Under a load port's table, one part joins four rail blocks to everything that slides 100 mm toward the operator. Docked, measured out from the mounting plate and sideways from the middle, it meets blocks of 34.7 × 27 mm at 54 and 137, ±70 (M3 threads on 15 × 20 mm, 3.5 deep, facing down), two tongues above at 124, ±40 (M4 screws 44 apart, up to 4.6 mm of leads between), two hangers below at ±23 (M4 at 64 and 92), a drive lug (M4 at 90; 64 and 78 right), earth screws (M4 at 92, 54 left; M3 at 100, 72 left) and stop bolts on the middle line, facing each other at 35 and 256. A tilt cylinder 30 mm wide sweeps through between 93 and 143 and pulls with 165 N, while the slide's drive gives up to 80 N; 100 a year, cleanroom.

Its neighbours bolt on from above and below, so the carriage is a flat plate, 121 × 172 × 8 mm, in aluminium 6061-T6. Plate is flat enough as sold, and only the outline, opening and holes are milled.

Its length sets the stroke: the stop bolts face each other 221 mm apart, and 221 − 121 = 100 mm. The same outline covers all four rail blocks.

An opening 62 × 34 mm lets the tilt cylinder swing through with 2 mm at each side. It leaves a 10 mm strip in front, which meets the stop bolt. At 80 N that strip sees 80 × 34 / 8 / (8 × 10² / 6) = 2.6 MPa.

The rail blocks' threads are only 3.5 mm deep. Their screw heads are sunk 3 mm from below, so an M3 × 8 screw grips 5 mm of plate and enters 3 mm. The drive lug's M4 threads run through the full 8 mm, two diameters. Two 5 mm bores pass the leads.

CAD program (build123d, mm):

```python
"""Carriage."""

import math
from build123d import *

UP = (0, 0, 1)
LEFT = (0, 1, 0)
BACK = (1, 0, 0)
CLEAR = {3: 3.4, 4: 4.5, 5: 5.5, 6: 6.6, 8: 9}  # clearance holes to ISO 273
CAP_HEAD = {3: 5.5, 4: 7, 5: 8.5, 6: 10}
RAIL_Y = 70
BLOCK_X = (-137, -54)
BLOCK_GRID = (15, 20)
CARRIAGE_X, CARRIAGE_HALF, CARRIAGE_T, CARRIAGE_SINK, CARRIAGE_GAP_X, CARRIAGE_GAP_W = (-156, -35), 86, 8, 3, (-146, -84), 34
TONGUE_X = -124
TONGUE_Y = 40
TONGUE_PITCH = 44
LEAD_BORE = 5
HANGER_Y = 23
HANGER_HOLES = (-92, -64)
LUG_X = -90
LUG_HOLES = (-64, -78)
BOND_SCREW = (-92, 54)
CARRIAGE_BOND = (-100, 72)


def both(pairs, k=1):
    """The pairs, and their mirror images in coordinate k."""
    return [(u * s, v) if k == 0 else (u, v * s) for s in (1, -1) for u, v in pairs]


def grid(middles, du, dv):
    return [(u + a, v + b) for u, v in middles for a in sorted({-du / 2, du / 2}) for b in sorted({-dv / 2, dv / 2})]


def on_z(z, pairs):
    return [(x, y, z) for x, y in pairs]


def facing(point, way, x_dir=None):
    """A place at the point with its z along the way."""
    return Location(Plane(point, x_dir or (LEFT if abs(Vector(way).X) == 1 else BACK), way))


def outline(corners):
    """A sketch of lines through corners (u, v); a corner (u, v, radius) is rounded."""
    points, runs = [Vector(c[:2]) for c in corners], []
    for k, (corner, p) in enumerate(zip(corners, points)):
        if len(corner) == 2:
            runs.append([p])
            continue
        a, b = (points[k - 1] - p).normalized(), (points[(k + 1) % len(points)] - p).normalized()
        half, r = math.radians(a.get_angle(b)) / 2, corner[2]
        runs.append([p + a * (r / math.tan(half)), p + (a + b).normalized() * (r / math.sin(half) - r), p + b * (r / math.tan(half))])
    with BuildSketch() as sketch:
        with BuildLine():
            for run, following in zip(runs, runs[1:] + runs[:1]):
                if len(run) == 3:
                    ThreePointArc(*run)
                if (following[0] - run[-1]).length > 1e-6:
                    Line(run[-1], following[0])
        make_face()
    return sketch.face()


def rectangle(us, vs, r=0):
    return outline([(u, v, r) if r else (u, v) for u, v in ((us[0], vs[0]), (us[1], vs[0]), (us[1], vs[1]), (us[0], vs[1]))])


def rounds(points, way, d, length, mode=Mode.ADD):
    with Locations(*[facing(p, way) for p in points]):
        Cylinder(d / 2, length, align=(Align.CENTER, Align.CENTER, Align.MIN), mode=mode)


def holes(points, way, d, depth):
    rounds(points, way, d, depth, Mode.SUBTRACT)


def counterbores(points, way, m, depth, sunk):
    holes(points, way, CLEAR[m], depth)
    holes(points, way, CAP_HEAD[m] + 1, sunk)


def span(middle, length):
    return middle - length / 2, middle + length / 2


BLOCKS_AT = both([(x, RAIL_Y) for x in BLOCK_X])
TONGUE_HOLES = grid(both([(TONGUE_X, TONGUE_Y)]), TONGUE_PITCH, 0)
LEAD_HOLES = both([(TONGUE_X, TONGUE_Y)])

with BuildPart() as carriage:
    extrude(rectangle(CARRIAGE_X, span(0, 2 * CARRIAGE_HALF), 3), CARRIAGE_T)
    extrude(rectangle(CARRIAGE_GAP_X, span(0, CARRIAGE_GAP_W), 6), CARRIAGE_T, mode=Mode.SUBTRACT)  # the tilt cylinder swings here
    counterbores(on_z(0, grid(BLOCKS_AT, *BLOCK_GRID)), UP, 3, CARRIAGE_T, CARRIAGE_SINK)
    holes(on_z(0, TONGUE_HOLES + both([(x, HANGER_Y) for x in HANGER_HOLES])), UP, CLEAR[4], CARRIAGE_T)
    holes(on_z(0, [BOND_SCREW, *[(LUG_X, y) for y in LUG_HOLES]]), UP, 4, CARRIAGE_T)
    holes(on_z(0, [CARRIAGE_BOND]), UP, 3, CARRIAGE_T)
    holes(on_z(0, LEAD_HOLES), UP, LEAD_BORE, CARRIAGE_T)

result = carriage.part
```
